- Closes the auxiliary port in the side wall of a rail-mounted breaker until an add-on is fitted. 300,000 a year.
- Datum: outer face of the wall, which is 1.5 mm thick.
- Port: 7.2 mm through hole, with a counterbore 8.7 mm across and 0.7 mm deep.
- Two opposite notches beside the hole, 2.4 mm wide and 8.4 mm from end to end, run through the wall.
- Moving parts sweep past 2 mm behind the wall's inner face.
- Nothing may stand proud of the outer face, as breakers sit side by side.
- Fitted and removed from outside by fingers; must not work loose or turn by itself.
- The wall around it is insulation, so the plug must insulate and resist flame.

The notches invite a bayonet, so the plug needs no screw or snap hook. It is one moulding in flame-retardant PA6.

An 8.5 mm rim, 0.5 mm thick, lies in the counterbore with its face 0.2 mm below the wall's. Two lugs 8.1 mm across pass through the notches, and after a quarter turn they sit behind the wall, 0.45 mm past the hole's edge on each side. They end 0.9 mm behind the wall, clear of the moving parts. The counterbore leaves 0.8 mm of the wall. With rim and lugs only that far apart there is no play, and many plugs would jam instead of turning, so the lugs start 1.6 mm from the datum, 0.9 mm from the rim. The rim's face lies 0.2 mm deep, 0.1 mm for the play and 0.1 mm for the moulding tolerance, so that the play never lets it stand proud.

The 7.0 mm stem is free in the hole. Two narrow ribs on it reach 7.29 mm and grip the 7.2 mm hole, so the plug stays where it is turned. Gripping on ribs instead of the whole stem keeps the turning effort low.

A slot 1.2 mm wide and 5.8 mm long takes a 1 x 5.5 mm screwdriver, which also fits the breaker's terminal screws. It is 1.3 mm deep, and the floor below it, 0.9 mm thick, closes the port.

The plug misses the need to be fitted and removed by fingers, and no cure lies within the brief. A finger bar 1.1 mm wide between two pockets in the stem leaves each pocket only 1.75 mm wide, which lets in a nail, not a fingertip. Even if they took the whole 8.5 mm face, they would be no wider than (8.5 - 1.1) / 2 = 3.7 mm, and nothing may stand proud. The lead engineer must choose before the plug is made: ask the buyer whether the screwdriver will do, or have the port and its closure laid out anew for fingers. The slot gives no hold to pull on, but once turned back the plug is free in hole and notches, and drops out when the breaker is tipped with the port down.

The model, in FreeCAD:

```python
"""Port plug."""

import math
import FreeCAD as App
import Part
from FreeCAD import Vector

WALL = 1.5
PORT_D = 7.2
PLUG_D = 8.5
PLUG_RIM = 0.7  # inner face of the rim, on the counterbore's floor
PLUG_LUG = 2
PLAY = 0.1  # between lugs and wall
SINK = PLAY + 0.1  # outer face of the rim below the wall's: the play and the moulding tolerance
SLOT_L = 5.8
SLOT_W = 1.2

Y = Vector(0, 1, 0)
TIP = WALL + 0.9

rim = Part.makeCylinder(PLUG_D / 2, PLUG_RIM - SINK, Vector(0, SINK, 0), Y)

# the stem is free; two ribs grip the port until a quarter turn brings them into its notches
stem = Part.makeCylinder(PORT_D / 2 - 0.1, TIP - PLUG_RIM, Vector(0, PLUG_RIM, 0), Y)
r = PORT_D / 2 + 0.045
z = PLUG_LUG / 2
x = math.sqrt(r**2 - z**2)
a = Vector(-x, PLUG_RIM, -z)
b = Vector(-x, PLUG_RIM, z)
c = Vector(x, PLUG_RIM, z)
d = Vector(x, PLUG_RIM, -z)
profile = Part.Wire([
    Part.Arc(a, Vector(-r, PLUG_RIM, 0), b).toShape(),
    Part.LineSegment(b, c).toShape(),
    Part.Arc(c, Vector(r, PLUG_RIM, 0), d).toShape(),
    Part.LineSegment(d, a).toShape(),
])
ribs = Part.Face(profile).extrude(Vector(0, TIP - PLUG_RIM, 0))

# bayonet lugs
lug_l = PLUG_D - 0.4
lugs = Part.makeBox(lug_l, TIP - WALL - PLAY, PLUG_LUG, Vector(-lug_l / 2, WALL + PLAY, -PLUG_LUG / 2))

plug = rim.multiFuse([stem, ribs, lugs]).removeSplitter()

# slot for a 1 x 5.5 screwdriver, in line with the lugs
slot = Part.makeBox(SLOT_L, WALL, SLOT_W, Vector(-SLOT_L / 2, 0, -SLOT_W / 2))
plug = plug.cut(slot).removeSplitter()

result = plug
Part.show(result)
```
